- Two of these hold each 10 × 38 mm fuse in a 480 V disconnect and carry its current, 3.8 A. The fuse is pushed in and pulled out toward the door, with the clips dead.
- Datum: an M4 tapped hole in the top of a copper strap 8 mm wide. The fuse lies along the strap with its axis 13 mm above it.
- The fuse's middle is 14 mm from the hole. Its end caps are 10.3 mm in diameter and 9.5 mm long.
- The fuse must not creep along until a cap leaves its clip; allow 1 to 2.5 mm of total end play.
- Insulating barriers stand 17.5 mm to each side of the fuse's axis.
- Dry, dusty air at up to 40 °C.
- Six per box, 3,000 a year.

The clip has to be spring, conductor and end stop at once, so it is one piece of 0.61 mm phosphor bronze strip. At 3,000 a year it is blanked and formed in a multi-slide press, then silver plated for the contact faces. The tight bends have an inside radius of 1.22 mm, two thicknesses, so the bronze does not crack.

Two legs, 8 mm wide, curve round the cap to its own 5.15 mm radius. Above it they close to a mouth of 8.0 mm, so each leg must spring out 1.13 mm before the fuse can pass. The tips flare to 11.5 mm and guide the cap in.

A tab at the outer end stands 5.8 mm from the screw hole. With a clip at each end the stops are 28 + 2 × 5.8 = 39.6 mm apart, which gives the 38 mm fuse 1.6 mm of play.

The floor has a 4.5 mm hole and is screwed metal to metal on the strap. The screw's 8 mm head has to pass a gap of 7.85 mm low between the legs, and pushes each out by less than 0.1 mm as it goes in.

Curves centred on the fuse's axis would touch a 10.3 mm cap but not press on it, and the contact could overheat. So each free leg's curve is set 0.3 mm further in. At about 20 N/mm that presses on each side of the cap with 6 N. Springing out 1.13 mm as the fuse passes stresses each leg's foot to about 400 MPa, so the strip must be spring-hard. Contact pressure and heating are still to be tested.

CAD program (FreeCAD, mm):

```python
"""Fuse clip."""

import FreeCAD as App
import Part
from FreeCAD import Vector
from math import cos, radians, sin

M4 = 4.5
CLIP_T = 0.61
FUSE_D, FUSE_L, FUSE_RISE, CLIP_PITCH = 10.3, 38, 13, 28  # fuse 10x38
PRESS = 0.3  # each free leg stands this far inside the cap's surface, so that it grips

XZ = App.Placement(Vector(0, 0, 0), App.Rotation(Vector(1, 0, 0), 90))
YZ = App.Placement(Vector(0, 0, 0), App.Rotation(Vector(1, 1, 1), 120))


def bent(plane, points, t, radii):
    """Section of a bent strip: the points follow one face, and the metal lies to their left."""
    points = [Vector(x, y, 0) for x, y in points]
    lefts = [Vector(a.y - b.y, b.x - a.x, 0).normalize() for a, b in zip(points, points[1:])]
    edges = []
    for depth in (0, t):
        here = points[0] + lefts[0] * depth
        for corner, r, a, b in zip(points[1:], radii, lefts, lefts[1:]):
            reach = r + t if a.cross(b).z > 0 else -r
            centre = corner + (a + b) * (reach / (1 + a.dot(b)))
            arc = [centre + way * (depth - reach) for way in (a, (a + b).normalize(), b)]
            edges.append(Part.LineSegment(here, arc[0]).toShape())
            edges.append(Part.Arc(*arc).toShape())
            here = arc[2]
        edges.append(Part.LineSegment(here, points[-1] + lefts[-1] * depth).toShape())
    for end in (0, -1):
        edges.append(Part.LineSegment(points[end], points[end] + lefts[end] * t).toShape())
    section = Part.Face(Part.Wire(Part.sortEdges(edges)[0]))
    return section.transformed(plane.toMatrix())


def both_legs(leg):
    return [(-x, z) for x, z in reversed(leg)] + leg


wrap = radians(22)
belly = (FUSE_D / 2 + CLIP_T) / cos(wrap) - PRESS
neck, rise = belly - 3.8 * sin(wrap), 3.8 * cos(wrap)
leg = [(6.4, 0), (neck, FUSE_RISE - rise), (belly, FUSE_RISE), (neck, FUSE_RISE + rise), (neck + 1.8, FUSE_RISE + rise + 3)]
radii = [2 * CLIP_T, 2 * CLIP_T, FUSE_D / 2, 2 * CLIP_T]
stop = (FUSE_L + 1.6 - CLIP_PITCH) / 2 + CLIP_T

legs = bent(XZ, both_legs(leg), CLIP_T, radii[::-1] + radii)
clip = legs.translated(Vector(0, -4, 0)).extrude(Vector(0, 8, 0))
end_stop = bent(YZ, [(0, 0), (stop, 0), (stop, FUSE_RISE + 2)], CLIP_T, [2 * CLIP_T])
clip = clip.fuse(end_stop.translated(Vector(-3, 0, 0)).extrude(Vector(6, 0, 0))).removeSplitter()
clip = clip.cut(Part.makeCylinder(M4 / 2, 2, Vector(0, 0, -1)))

result = clip
Part.show(result)
```
